- Second gear of a traction drive: takes a motor pinion's torque to an upright shaft.
- Mate: hardened pinion, module 1.5, 17 teeth, 20 degrees, 76.5 mm away. Its teeth stand 3 to 23 mm above the case floor.
- Ratio 5:1. Torque on this gear: 25 N m steady, 75 N m peak, both ways, at up to 600 rpm.
- Shaft: 20 mm, with a 6 mm key 28 mm long and an M16 nut above that clamps the gear.
- The gear is clamped down on the inner ring of a roller bearing, whose face is 19 mm below the floor's top. The bearing's outer ring begins at 38 mm diameter and must stay free. The floor's hole is 40 mm.
- The case wall is 67.9 mm from the shaft's axis at the top of the teeth.
- Oil bath. 300 a year.

Five to one on 17 teeth asks for 85, which also gives the 76.5 mm centre distance. The tip radius is 65.25 mm, 2.6 mm inside the case wall. The face is 18 mm wide and lies within the pinion's, 1 mm short at each end, so small height errors cost no contact.

At peak the teeth carry 75 N m / 63.75 mm = 1.18 kN, or 65 N per mm of face, in both directions. I turn and hob the gear from 16MnCr5 and case-harden it to match the pinion. The bore is ground afterwards, because hardening moves it.

A hub reaches 23 mm down through the floor to the bearing. It is 36 mm in diameter, 2 mm clear of the hole all round. Its last 4 mm narrows to 31 mm: it presses on the inner ring only, and still leaves 2.35 mm of wall outside the keyway's corners. The keyway is broached right through.

CAD program (CadQuery, mm):

```python
"""Spur gear. z = 0 is the underside of its teeth, 4 mm above the case floor's top; the hub points down. NECK_Z, CASE_Z0 and SPUR_Z are heights above the ground."""

import math
import cadquery as cq

T19 = 19.05
B6204 = (20, 47, 14)
SPUR_M = 1.5
SPUR_TEETH = 85
BACKLASH = 0.1
NECK_Z = 238
CASE_Z0 = NECK_Z + T19
SPUR_Z = CASE_Z0 + 4
SPUR_W = 18
SPUR_KEYWAY = (6, 12.8)
SPUR_NOSE_D = 31  # the end of the spur gear's hub: it walls the keyway, and bears on the inner ring of the NJ 204


def flank(module, teeth, backlash=BACKLASH, dedendum=1.25):
    """(radius, half angle) along an involute flank of 20 degrees, from root to tip."""
    pressure, pitch = math.radians(20), module * teeth / 2
    base, root, tip = pitch * math.cos(pressure), pitch - module * dedendum, pitch + module
    half = (module * math.pi / 2 - backlash) / (2 * pitch) + math.tan(pressure) - pressure
    radii = [root + (tip - root) * f for f in (0, 0.35, 1)]
    return [(r, half - math.tan(a := math.acos(base / r)) + a) for r in radii]


def gear_outline(module, teeth):
    """Spur teeth, the first on +x."""
    root, middle, tip = flank(module, teeth)

    def spot(k, way, r, a):
        t = 2 * math.pi * k / teeth + way * a
        return r * math.cos(t), r * math.sin(t)

    outline = cq.Workplane("XY").moveTo(*spot(0, -1, *root))
    for k in range(teeth):
        outline = (
            outline.threePointArc(spot(k, -1, *middle), spot(k, -1, *tip))
            .threePointArc(spot(k, 0, *tip), spot(k, 1, *tip))
            .threePointArc(spot(k, 1, *middle), spot(k, 1, *root))
            .lineTo(*spot(k + 1, -1, *root))
        )
    return outline.close()


def make_spur_gear():
    hub = NECK_Z - SPUR_Z
    nose_r = SPUR_NOSE_D / 2
    body = (
        cq.Workplane("XZ")
        .polyline(
            [
                (0, hub),
                (nose_r - 0.5, hub),
                (nose_r, hub + 0.5),
                (nose_r, hub + 4),
                (17.5, hub + 4),
                (18, hub + 4.5),
                (18, -1.5),
                (19.5, 0),
                (0, 0),
            ]
        )
        .close()
        .revolve(360, (0, 0), (0, 1))
    )
    bottom = cq.Workplane("XY", origin=(0, 0, hub))
    bore = bottom.circle(B6204[0] / 2).extrude(SPUR_W - hub)
    keyway = bottom.box(SPUR_KEYWAY[1], SPUR_KEYWAY[0], SPUR_W - hub, centered=(False, True, False))
    return gear_outline(SPUR_M, SPUR_TEETH).extrude(SPUR_W).union(body).cut(bore).cut(keyway)


result = make_spur_gear()
```
